When pulled 1.5 mm forward, this part frees a fibre-optic module from its cage by lifting two spring flaps off the housing's shoulders. From the front face (x), centreline (y) and nose underside (z), the shoulders stand at x 38, square out to y ±8.93, slotted from z 4.35 to 6.55 back to x 40.6. Side grooves between z 2.5 and 8.4 have floors at y ±8.5, sinking to ±7.6 between x 27.5 and 33.5, and 0.6 mm deep slots in their edges at x 34.3 to 38, out to y ±8.3; nothing may pass y ±9.2. Stops are a face at x 7.1 under the nose and a slanted step at x 1.4 above. Two 1.4 mm springs, seated at x 18, y ±7.65, z 5.45, 7.0 mm long at rest, push back with up to 4.6 N each. A handle in front pulls with 30 N; 50,000 a year.

Both flaps must lift together, so one fork joins two arms by a bridge under the nose. It is 0.5 mm stainless 304 from a progressive die, with 0.5 mm inside bend radii, and the arms are folded up from the flat.

Each arm dips 0.9 mm so that its flap can drop in front of the shoulder. A 45° ramp behind the dip leads to a rounded crest at x 39.4. After 1.5 mm the crest stands 0.1 mm ahead of the shoulder and holds the flap at y 9.15, clear of the square face.

A tab lanced from each arm takes its spring. It is 1.2 mm wide, and 4.6 N at 1.25 mm bends it to about 116 MPa. This off-centre push would spread the arms, so a 0.6 mm lug on each edge of the arm's end runs in the housing's slots. The front ears jog inward and have two 1.3 mm holes each to key the handle.

The part in FreeCAD (millimetres):

```python
"""Release slider."""

from math import radians, sin, tan
import FreeCAD as App
import Part
from FreeCAD import Vector

WIDTH, HEIGHT, PLUG_IN = 18.35, 8.5, 52.4
NOSE = 19.4
BASE = 1.3  # the heat face, above the nose's underside
TOP = BASE + HEIGHT
TIP = NOSE + PLUG_IN
STOP = TIP - 4.2
SHOULDER = STOP - 29.6  # the cage's flaps catch here
SHEET = 0.5
BEND_R = 0.5
ARM_Y, ARM_Z, ARM_H, BRIDGE_L = 8.9, 5.45, 5.6, 7.1  # ARM_Y: the middle of the sheet
ARM_LOW, ARM_HIGH, ARM_END = ARM_Z - ARM_H / 2, ARM_Z + ARM_H / 2, SHOULDER - 0.4
DIP, DIP_FROM, DIP_TO = 0.9, 29, 35
LUG_X = ARM_END - 1.5
LUG_H = 0.6
LUG_R = 0.25
RAMP_FROM, RAMP_ANGLE, FINGER_END, FINGER_H = SHOULDER + 0.2, 45, 40.3, 1.9
CREST_Y, TIP_ANGLE = ARM_Y + 0.15, 25  # once rounded, the crest lies flush with the arm
CREST_X = RAMP_FROM + (CREST_Y - ARM_Y + DIP) / tan(radians(RAMP_ANGLE))
STEP_X, STEP_RUN, EAR_HIGH = 2.9, 0.5, 7.2  # the slanted step that ends the stroke
EAR_Y, EAR_LOW, EAR_END, JOG_X, JOG_ANGLE = 8.25, 2.4, -6.6, -0.4, 30
EAR_HOLE, EAR_HOLES = 1.3, [(-4.4, 3.8), (-4.4, 5.8)]
WINDOW_X, WINDOW_L, WINDOW_H, WINDOW_R, LANCE_X, LANCE_W, LANCE_TIP = 23.9, 3.6, 2.5, 0.25, 25, 1.2, 7.15


def rounded(corners):
    """A face through corners (u, v, radius)."""
    points = [Vector(u, v, 0) for u, v, _ in corners]
    bends = []
    for i, (_, _, radius) in enumerate(corners):
        p = points[i]
        if not radius:
            bends.append((p,))
            continue
        back = (points[i - 1] - p).normalize()
        ahead = (points[(i + 1) % len(points)] - p).normalize()
        half = back.getAngle(ahead) / 2
        reach = radius / tan(half)
        middle = p + (back + ahead).normalize() * (radius / sin(half) - radius)
        bends.append((p + back * reach, middle, p + ahead * reach))
    edges = []
    for i, bend in enumerate(bends):
        edges.append(Part.LineSegment(bends[i - 1][-1], bend[0]).toShape())
        if len(bend) == 3:
            edges.append(Part.Arc(*bend).toShape())
    return Part.Face(Part.Wire(edges))


def bent_strip(middle):
    """The section of the slider's sheet along a line with bends."""
    points = [Vector(x, y, 0) for x, y in middle]
    runs = [(b - a).normalize() for a, b in zip(points, points[1:])]
    left, right = [], []
    for p, before, after in zip(points, runs[:1] + runs, runs + runs[-1:]):
        normal = Vector(-before.y - after.y, before.x + after.x, 0)
        side = normal * (SHEET / normal.dot(normal))
        turn = before.cross(after).z
        if abs(turn) < 1e-6:  # a free end
            left_r = right_r = 0
        elif turn > 0:
            left_r, right_r = BEND_R, BEND_R + SHEET
        else:
            left_r, right_r = BEND_R + SHEET, BEND_R
        left.append((p.x + side.x, p.y + side.y, left_r))
        right.append((p.x - side.x, p.y - side.y, right_r))
    return rounded(right + left[::-1])


ARM_LINE = [(EAR_END, EAR_Y), (JOG_X - (ARM_Y - EAR_Y) / tan(radians(JOG_ANGLE)), EAR_Y), (JOG_X, ARM_Y), (DIP_FROM, ARM_Y), (DIP_TO, ARM_Y - DIP),
            (RAMP_FROM, ARM_Y - DIP), (CREST_X, CREST_Y), (FINGER_END, CREST_Y - (FINGER_END - CREST_X) * tan(radians(TIP_ANGLE)))]
BEND_TOP = BEND_R + SHEET
ARM_SIDE = [(BRIDGE_L, BEND_TOP, 0), (BRIDGE_L, ARM_LOW, 0.3), (LUG_X, ARM_LOW, LUG_R), (LUG_X, ARM_LOW - LUG_H, LUG_R), (ARM_END, ARM_LOW - LUG_H, LUG_R),
            (ARM_END, ARM_Z - FINGER_H / 2, 0), (FINGER_END, ARM_Z - FINGER_H / 2, 0.3), (FINGER_END, ARM_Z + FINGER_H / 2, 0.3), (ARM_END, ARM_Z + FINGER_H / 2, 0),
            (ARM_END, ARM_HIGH + LUG_H, LUG_R), (LUG_X, ARM_HIGH + LUG_H, LUG_R), (LUG_X, ARM_HIGH, LUG_R), (STEP_X + STEP_RUN, ARM_HIGH, 0.3), (STEP_X, EAR_HIGH, 0.3),
            (EAR_END, EAR_HIGH, 0.8), (EAR_END, EAR_LOW, 0.8), (0, EAR_LOW, 0.3), (0, BEND_TOP, 0)]


def make_slider():
    # side views stand upright and reach from y = WIDTH to the middle
    upright = App.Placement(Vector(0, WIDTH, 0), App.Rotation(Vector(1, 0, 0), 90))
    side = rounded(ARM_SIDE).extrude(Vector(0, 0, WIDTH))
    side.Placement = upright
    low, high = ARM_Z - WINDOW_H / 2, ARM_Z + WINDOW_H / 2
    window = rounded([
        (WINDOW_X, low, WINDOW_R), (WINDOW_X + WINDOW_L, low, WINDOW_R),
        (WINDOW_X + WINDOW_L, high, WINDOW_R), (WINDOW_X, high, WINDOW_R),
    ]).extrude(Vector(0, 0, WIDTH))
    window.Placement = upright
    ear_holes = [Part.makeCylinder(EAR_HOLE / 2, WIDTH, Vector(x, 0, z), Vector(0, 1, 0)) for x, z in EAR_HOLES]
    # the lanced tab that bears on the spring
    tab = bent_strip([(WINDOW_X, ARM_Y), (LANCE_X + SHEET / 2, ARM_Y), (LANCE_X + SHEET / 2, LANCE_TIP)]).extrude(Vector(0, 0, LANCE_W))
    tab.translate(Vector(0, 0, ARM_Z - LANCE_W / 2))
    # the bridge under the nose
    bridge = bent_strip([(-ARM_Y, BEND_TOP + 1), (-ARM_Y, SHEET / 2), (ARM_Y, SHEET / 2), (ARM_Y, BEND_TOP + 1)]).extrude(Vector(0, 0, BRIDGE_L))
    bridge.Placement = App.Placement(Vector(0, 0, 0), App.Rotation(Vector(1, 1, 1), 120))  # x to y, y to z, z to x

    arm = bent_strip(ARM_LINE).extrude(Vector(0, 0, TOP)).common(side)
    arm = arm.cut(window)
    for hole in ear_holes:
        arm = arm.cut(hole)
    arm = arm.fuse(tab).removeSplitter()
    other_arm = arm.mirror(Vector(0, 0, 0), Vector(0, 1, 0))
    return bridge.fuse(arm).fuse(other_arm).removeSplitter()


result = make_slider()
Part.show(result)
```
